An underwater vehicle is too heavy at the bow and needs at least 1.8 kg of net lift there, in fresh water and down to 10 m. One piece a year. Dimensions are from the axis of a vertical thruster duct and from the frame's mid-height.

- The duct is 125 mm outside. The float lies behind it and is held by it.
- Frame rods leave 131 mm of width.
- A cable runs down 152 mm behind the duct's axis; stay in front of it.
- A lamp hangs above, its underside 152 mm over mid-height. Two bars beside it reach down to 150.7 mm.
- The thruster's cable leaves the duct straight aft, 120 mm above mid-height. It must pass with its plug on, which is 21 mm across. A split rubber grommet holds the cable in the duct's wall; its lip is 24.4 mm across and stands 1.5 mm out behind the duct.
- The lift must not change with depth.

Soft foam would shrink under 10 m of water and lose lift, so the float is rigid closed-cell polyurethane board of 150 g a litre, rated for 50 m. It is milled from a block, which needs no mould.

The block is 124 mm wide, 3.5 mm clear of each rod. It reaches from 105 mm below mid-height to 150 mm above, just under the bars and the lamp. Fore and aft it fills the space from 36 to 130 mm behind the duct's axis. A trough with a radius of 62.55 mm, cut with a ball mill, lets it lie against the duct, which gives a wide face for glue. At the thinnest point 67 mm of foam remains.

A 25 mm hole at the cable's height clears the grommet's lip by 0.3 mm all round and, with the grommet out, passes the 21 mm plug, so the thruster can be changed without cutting its lead.

After these cuts about 2.45 litres are left. Net lift is 2.45 x (1 - 0.15) = 2.1 kg.

CAD program (FreeCAD, mm):

```python
"""Bow foam. A rigid closed-cell float, hollowed to lie against the duct.

The origin lies at mid-height on the float's aft face, 130 mm behind the duct's axis; y points up and z toward the bow.
BOW_DUCT_Y and BOW_FOAM_Y are places along the vehicle, counted toward the stern.
"""

import FreeCAD as App
import Part
from FreeCAD import Vector

HULL_UP = 110  # each hull's axis lies this far from the middle
BOW_DUCT_Y = -636
DUCT_D = 125
DUCT_LEAD_Z = 120
BOW_FOAM_W, BOW_FOAM_Y, BOW_FOAM_Z, FOAM_LEAD_D = 124, (-600, -506), (-105, 150), 25
Y = Vector(0, 1, 0)
Z = Vector(0, 0, 1)

BOW_FOAM_T, BOW_FOAM_TROUGH_Z, BOW_FOAM_TROUGH_R = BOW_FOAM_Y[1] - BOW_FOAM_Y[0], BOW_FOAM_Y[1] - BOW_DUCT_Y, DUCT_D / 2 + 0.05

foam = Part.makeBox(BOW_FOAM_W, BOW_FOAM_Z[1] - BOW_FOAM_Z[0], BOW_FOAM_T, Vector(-BOW_FOAM_W / 2, BOW_FOAM_Z[0], 0))
trough = Part.makeCylinder(BOW_FOAM_TROUGH_R, 4 * HULL_UP, Vector(0, -2 * HULL_UP, BOW_FOAM_TROUGH_Z), Y)
hole = Part.makeCylinder(FOAM_LEAD_D / 2, BOW_FOAM_T, Vector(0, DUCT_LEAD_Z, 0), Z)

result = foam.cut(trough).cut(hole)
Part.show(result)
```
